- End piece under a small linear motor that moves a spectrophotometer's pedestal. It closes the drive, carries a position sensor and is the lower end stop.
- Datum: the motor's axis.
- Two tubular posts, 5 mm in diameter, stand on it at (-11.5, -11.5) and (11.5, 11.5). M2.5 screws run up through it, the posts and the motor.
- The 5 mm lead screw passes through on the axis. A nut on it, 8 mm across flats, lands on this piece if the drive overruns, with up to 60 N.
- Sensor: base 23 x 5 mm, centred at y -20, with M2 screws at x ±9 that come from above and reach 2.5 mm past its base.
- Dry, inside the housing, 15 to 35 °C.
- Make 3,000 a year.

Everything that meets this part lies in one plane, so a flat plate does it, laser-cut with no bends and no tooling. Galvanised steel needs no further finish inside a dry housing.

The plate is 33 x 41.5 mm and reaches further to one side, to y -25, to carry the sensor. It is 2 mm thick, which gives the M2 sensor screws five turns of thread, so no nuts are needed. The overrun checks out too: 60 N midway between posts 32.5 mm apart gives 490 N mm. Across about 38 mm of plate beside the centre hole that is 19 MPa.

The centre hole is 6.4 mm. The screw passes with 0.7 mm all round, while the nut still lands on the rim. The motor screws get 2.8 mm holes. Corners are rounded to 4 mm.

CAD program (build123d, mm):

```python
"""Motor bracket."""

from build123d import *

MOTOR_SCREWS = [(-11.5, -11.5), (11.5, 11.5)]
BRACKET_T = 2
HOME_Y, HOME_SCREWS = -20, (-9, 9)


def bracket_blank():
    with BuildSketch() as blank:
        with Locations((0, -4.25)):
            RectangleRounded(33, 41.5, 4)
        Circle(3.2, mode=Mode.SUBTRACT)
        with Locations(*MOTOR_SCREWS):
            Circle(1.4, mode=Mode.SUBTRACT)
    return blank.sketch


with BuildPart() as bracket:
    extrude(bracket_blank(), BRACKET_T)
    with Locations(*[(x, HOME_Y) for x in HOME_SCREWS]):
        Hole(1)  # M2

result = bracket.part
```
